Above the elbow of a welding robot sits the wire feeder, and it needs a tray. Coordinates are in mm in the tray's plane, x forward and y left.

- Support: flat steel cap from x = −76 to 47 and y = −118 to −36. M5 threads at (−64, −87), (−64, −48), (−20, −87), (−20, −48) for the tray; (10, −50) is shared with a feeder foot and (−47, −110) with a cable cleat.
- Feeder: M5 holes at x = −212 and 10, y = −50 and −18. Its motor overhangs to the left.
- Gas valve: 36 wide, two M5 holes 48 apart; place it ahead on the left.
- The wire conduit, up to 40 thick, needs a hold behind the feeder, whose inlet ends at x = −250.

Feeder and extras weigh 14 kg. Allow for three times their weight as the arm moves. Spatter. 1,500 a year.

The rear feet of the feeder stand 136 mm beyond the support, and that overhang sizes the sheet. They carry half of 14 kg; three times over, that is 206 N and 28 N m at the support's edge. The sheet is 221 mm wide, but the support lies under only 82 mm of that, so I count on no more: 82 mm wide and 3 mm thick, it has a section modulus of 123 mm³ and sees 228 MPa. S355 bears that with a third left.

Strength isn't stiffness, though. Along the left edge, where the motor overhangs, I bend a skirt 33 mm down. A small slot at its rear end keeps the bend from tearing.

Everything else comes from the same blank, laser cut, bent and powder coated. At the back an 82 mm wide tongue is rolled down through 200° to a hook of 24 mm inner radius, which takes the 40 mm conduit without another bracket. By itself the hook doesn't keep it, though: its mouth is 47 mm wide and faces forward, so the conduit can slip out when the elbow dips. The tongue therefore has a slot at x = −322, 22 mm across the tray and 4 mm wide, for a 20 mm strap round the hook that closes the mouth once the conduit is in. A narrow ear is bent down on the right.

All eleven holes are 5.5 mm, for M5. The valve's pair lies at x = −2, clear of the feeder.

CAD program (CadQuery, mm):

```python
"""Tray."""

import math
import cadquery as cq


def grid(first, second):
    return [(a, b) for a in first for b in second]


CLEARANCE = {3: 3.4, 4: 4.5, 5: 5.5, 6: 6.6, 8: 9, 10: 11, 12: 13.5}  # ISO 273 medium

TRAY_T = 3
TRAY_BEND = 3
TRAY_FRONT, TRAY_REAR, TRAY_RIGHT, TRAY_LEFT = 25, -264, -129, 92
SKIRT_FROM, SKIRT_DEEP = -200, 33
HOOK_FROM, HOOK_SIDES, HOOK_R, HOOK_TURN = -350, (-58, 24), 24, 200
STRAP_SLOT = (-324, -320, -28, -6, 1)  # in the middle of the tongue, for a 20 mm strap
EAR_SPAN, EAR_SIDE, EAR_DEEP = (-274, -252), -80, 27
FEEDER_FEET = (-212, 10)
FEEDER_SCREWS = grid(FEEDER_FEET, (-50, -18))
VALVE_AT = (-2, 46)
VALVE_SCREWS = grid((VALVE_AT[0],), (VALVE_AT[1] - 24, VALVE_AT[1] + 24))
CLEAT_AT = (-47, -110)
TRAY_SCREWS = grid((-64, -20), (-87, -48))
TRAY_PLAN = [(TRAY_FRONT, TRAY_LEFT - 2 * TRAY_BEND), (TRAY_REAR, TRAY_LEFT - 2 * TRAY_BEND, 4), (TRAY_REAR, HOOK_SIDES[1], 3), (HOOK_FROM, HOOK_SIDES[1]), (HOOK_FROM, HOOK_SIDES[0]),
             (EAR_SPAN[0], HOOK_SIDES[0], 3), (EAR_SPAN[0], EAR_SIDE + 2 * TRAY_BEND), (EAR_SPAN[1] + 5, EAR_SIDE + 2 * TRAY_BEND), (EAR_SPAN[1] + 5, -93, 3),
             (-211, TRAY_RIGHT, 6), (-7, TRAY_RIGHT, 6), (TRAY_FRONT, -96, 6)]


def flange(side, edge, deep, start, end):
    """A flange that is bent down, from start to end along x; edge is its outer face."""
    outer = TRAY_BEND + TRAY_T
    root, inside = edge - side * outer, edge - side * TRAY_T
    c = math.sqrt(0.5)
    return (
        cq.Workplane("YZ", origin=(start, 0, 0))
        .moveTo(root, 0)
        .threePointArc((root + side * outer * c, outer * c - outer), (edge, -outer))
        .lineTo(edge, -deep)
        .lineTo(inside, -deep)
        .lineTo(inside, -outer)
        .threePointArc((root + side * TRAY_BEND * c, TRAY_BEND * c - outer), (root, -TRAY_T))
        .close()
        .extrude(end - start)
    )


def opening(x0, x1, y0, y1, r):
    """A cutter for a rectangular opening with rounded corners."""
    return (
        cq.Workplane("XY")
        .center((x0 + x1) / 2, (y0 + y1) / 2)
        .rect(x1 - x0, y1 - y0)
        .extrude(-TRAY_T)
        .edges("|Z")
        .fillet(r)
    )


plate = cq.Workplane("XY").polyline([corner[:2] for corner in TRAY_PLAN]).close().extrude(-TRAY_T)
for x, y, *r in TRAY_PLAN:
    if r:
        plate = plate.edges(cq.selectors.NearestToPointSelector((x, y, -TRAY_T / 2))).fillet(r[0])

plate = (
    plate
    .cut(opening(*STRAP_SLOT))
    .cut(opening(SKIRT_FROM - 5, SKIRT_FROM, TRAY_LEFT - 2 * TRAY_BEND - 4, TRAY_LEFT + 4, 2.4))  # bend relief
    .copyWorkplane(cq.Workplane("XY"))
    .pushPoints(TRAY_SCREWS + FEEDER_SCREWS + VALVE_SCREWS + [CLEAT_AT])
    .hole(CLEARANCE[5], TRAY_T)
)

skirt = flange(1, TRAY_LEFT, SKIRT_DEEP, SKIRT_FROM, TRAY_FRONT)
ear = flange(-1, EAR_SIDE, EAR_DEEP, *EAR_SPAN).faces("<Z").edges("|Y").fillet(7)

# takes the wire conduit; a strap closes its mouth
hook = (
    cq.Workplane("YZ", origin=(HOOK_FROM, 0, 0))
    .moveTo(sum(HOOK_SIDES) / 2, -TRAY_T / 2)
    .rect(HOOK_SIDES[1] - HOOK_SIDES[0], TRAY_T)
    .revolve(HOOK_TURN, (0, -TRAY_T - HOOK_R, 0), (-1, -TRAY_T - HOOK_R, 0))
)

result = plate.union(skirt).union(ear).union(hook)
```
